The floor of a sealed electronics box in a rescue buoy. Datum: the top of the carrier it stands on, at the box's centre.

- Carrier: 2 mm sheet with eight M3 nuts at (±56.5, ±26) and (±22, ±45.5).
- Cover: flange 126 x 104 mm, corners 12, inside 98 x 76. The same eight screws, M3 x 10, pass its 2.4 mm flange, the gasket and this part into the nuts.
- Gasket: silicone sponge, 2.4 mm thick, to be squeezed to 1.6 and no further.
- Circuit board: 92 x 70 x 1.6 mm, holes at (±41, ±30), held by tapping screws 2.9 x 9.5. All its parts are on top.
- The box must stay watertight if the hull leaks, and hold its board when the buoy is thrown from 15 m.
- 800 needed each year.

A flat plate with posts and stops is a simple injection moulding. Polycarbonate is chosen because the box must survive hard landings.

The plate matches the cover's flange, 126 x 104 mm, and is 2.4 mm thick. Round each of the eight screw holes a stop rises 1.6 mm above it. The cover lands on these stops, so the gasket is squeezed by a third however hard the screws are driven. Cover, stop and plate add up to 6.4 mm, which leaves 3.6 mm of each screw for the carrier's sheet and nut.

Four posts, 6 mm in diameter and 9 mm high, carry the board. Their 2.3 mm pilot holes are as deep as the posts, and take the 7.9 mm of screw that comes through the board. They end at the plate's surface, so no board screw pierces the sealed floor. Posts and holes are tapered, so the core draws straight out.

The part in CadQuery (millimetres):

```python
"""Control box base. The cover stands on the stops round its screws, which limit the gasket's squeeze."""

import math
import cadquery as cq

DRAFT = math.tan(math.radians(0.6))
CLEAR = {3: 3.4, 4: 4.5}  # ISO 273 medium
BOX_FLANGE = (126, 104, 12)
BOX_WALL = 2.4
BOX_GAP = 1.6
BOX_STOP_D = 6.4
BOX_SCREWS = [(i * x, j * y) for x, y in ((56.5, 26), (22, 45.5)) for i in (-1, 1) for j in (-1, 1)]
POST_D = 6
POST_H = 9
PILOT_HOLE_D = 2.3
BOARD_SCREWS = [(x, y) for x in (-41, 41) for y in (-30, 30)]


def cones(points, r1, r2, height, z=0):
    """Upright cones at the points, r1 at the foot and r2 at the top."""
    cone = cq.Solid.makeCone(r1, r2, height)
    return (
        cq.Workplane("XY", origin=(0, 0, z))
        .pushPoints(points)
        .eachpoint(lambda loc: cone.moved(loc), useLocalCoordinates=True)
    )


length, width, corner_r = BOX_FLANGE

result = (
    cq.Workplane("XY")
    .box(length, width, BOX_WALL, centered=(True, True, False))
    .edges("|Z")
    .fillet(corner_r)
    .union(cones(BOX_SCREWS, BOX_STOP_D / 2 + 0.2, BOX_STOP_D / 2 - 0.1, BOX_WALL + BOX_GAP))
    .cut(cones(BOX_SCREWS, CLEAR[3] / 2, CLEAR[3] / 2 + 0.1, BOX_WALL + BOX_GAP))
    .union(cones(BOARD_SCREWS, POST_D / 2 + 0.2, POST_D / 2, POST_H, z=BOX_WALL))
    .cut(cones(BOARD_SCREWS, PILOT_HOLE_D / 2, PILOT_HOLE_D / 2 + POST_H * DRAFT, POST_H, z=BOX_WALL))
)
```
